A bicycle's front brake housing must end at a point that turns with the fork, above the wheel. The same part carries the front reflector.

Datum: the steering axis, and the top of the upper bearing's adjustable race.

- Steerer: 25.4 mm in diameter, passing through. The part is clamped between the race's eight-sided neck, 30 mm across flats, and a 33 mm washer. It may use up to 5.5 mm of the steerer's height.
- The race below is 50 mm in diameter; the brake wire must pass at least 5 mm in front of it.
- Housing ferrule: 5.7 mm. The wire goes on downwards.
- Load: 600 N down, at the ferrule.
- Reflector: held by a 6 mm bolt, to face straight ahead. The steering axis leans back 19.5 degrees from upright.
- Rain and salt; it is in plain sight.
- One to a bicycle, 10,000 a year.

The clamp wants a flat eye and the reflector an upright face, so this is a folded strip: 4 mm S355, blanked, bent and chromed.

The eye is 25.8 in bore and 36 across. The wire hole is 32 mm ahead of the axis, which clears the race by 5.7 mm. A seat 6 mm across and 2.5 deep takes the ferrule, and the 2.5 mm wire hole runs on into a narrow keyhole slot towards the eye.

The pull bends the arm at the edge of the neck, up to 17 mm behind the wire: 600 x 17 / (22.5 x 4² / 6) = 170 MPa. I estimate that yielding starts locally near 760 N. That is 1.27 times the pull, less than I like, so it needs a test.

Seen on the bicycle, the arm points 19.5 degrees upward. A gentle 20 degree sweep brings it almost level, and a right-angle fold then leaves the leg within half a degree of upright. It has a 6.4 mm hole for the reflector.

The model, in CadQuery:

```python
"""Front hanger. The brake's housing ends in the seat, and its wire goes on through the keyhole.

Drawn upside down: on the bicycle z points down and y back, and the underside here is the top.
The origin is the middle of the flat between the two bends, on that face, not on the steering axis.
"""

from math import cos, radians, sin, sqrt
import cadquery as cq

CUT_PLAY = 0.4
HOUSING_D = 6
WIRE_D = 2.5
STEERER_D = 25.4
HANGER_T = 4
HANGER_ARM, HANGER_SWEEP, HANGER_R, HANGER_FLAT, HANGER_LEG = 40, 20, 50, 12, 31
HANGER_HOLE, HANGER_SEAT, HANGER_SLOT_W, HANGER_SLOT_L = 32, 2.5, 2, 8

WIDTH, EYE_R, NECK_R = 20, 18, 12

flat = HANGER_FLAT / 2
outer_r = HANGER_R + HANGER_T
root = 2 * HANGER_T  # height at which the leg leaves its bend
leg_y = -flat - root
leg_z = root + HANGER_LEG - WIDTH / 2
sweep = radians(HANGER_SWEEP)


def on_bend(radius, angle):
    """A point (y, z) of the arm's bend."""
    return flat + radius * sin(angle), outer_r - radius * cos(angle)


# The leg, the flat and the arm's bend, from the side
strip = (
    cq.Workplane("YZ")
    .moveTo(flat, 0)
    .lineTo(-flat, 0)
    .tangentArcPoint((leg_y, root), relative=False)
    .lineTo(leg_y, leg_z)
    .lineTo(leg_y + HANGER_T, leg_z)
    .lineTo(leg_y + HANGER_T, root)
    .tangentArcPoint((-flat, HANGER_T), relative=False)
    .lineTo(flat, HANGER_T)
    .threePointArc(on_bend(HANGER_R, sweep / 2), on_bend(HANGER_R, sweep))
    .lineTo(*on_bend(outer_r, sweep))
    .threePointArc(on_bend(outer_r, sweep / 2), (flat, 0))
    .close()
    .extrude(WIDTH / 2, both=True)
)

leg_end = cq.Workplane("XZ", origin=(0, leg_y, leg_z)).circle(WIDTH / 2).extrude(-HANGER_T)

# The arm and its eye, drawn on the underside from the eye's centre
bend_y, bend_z = on_bend(outer_r, sweep)
underside = cq.Plane(
    origin=(0, bend_y + HANGER_ARM * cos(sweep), bend_z + HANGER_ARM * sin(sweep)),
    xDir=(-1, 0, 0),
    normal=(0, sin(sweep), -cos(sweep)),
)
half = WIDTH / 2
neck_y = -sqrt((EYE_R + NECK_R) ** 2 - (half + NECK_R) ** 2)
ratio = EYE_R / (EYE_R + NECK_R)
eye_x, eye_y = (half + NECK_R) * ratio, neck_y * ratio

arm = (
    cq.Workplane(underside)
    .moveTo(-half, -HANGER_ARM)
    .lineTo(half, -HANGER_ARM)
    .lineTo(half, neck_y)
    .tangentArcPoint((eye_x, eye_y), relative=False)
    .threePointArc((0, EYE_R), (-eye_x, eye_y))
    .tangentArcPoint((-half, neck_y), relative=False)
    .close()
    .extrude(-HANGER_T)
)

part = strip.union(leg_end).union(arm)

part = (
    part.copyWorkplane(cq.Workplane("XZ", origin=(0, leg_y, leg_z)))
    .pushPoints([(0, 0)])
    .hole(2 * 3.2, HANGER_T)  # for a reflector
)

part = (
    part.copyWorkplane(cq.Workplane(underside))
    .pushPoints([(0, 0)])
    .hole(STEERER_D + CUT_PLAY)
)

part = (
    part.copyWorkplane(cq.Workplane(underside))
    .pushPoints([(0, -HANGER_HOLE)])
    .cboreHole(WIRE_D, HOUSING_D, HANGER_SEAT)
)

part = (
    part.copyWorkplane(cq.Workplane(underside))
    .pushPoints([(0, -HANGER_HOLE + HANGER_SLOT_L / 2)])
    .slot2D(HANGER_SLOT_L + HANGER_SLOT_W, HANGER_SLOT_W, 90)
    .cutBlind(-HANGER_T)
)

result = part
```
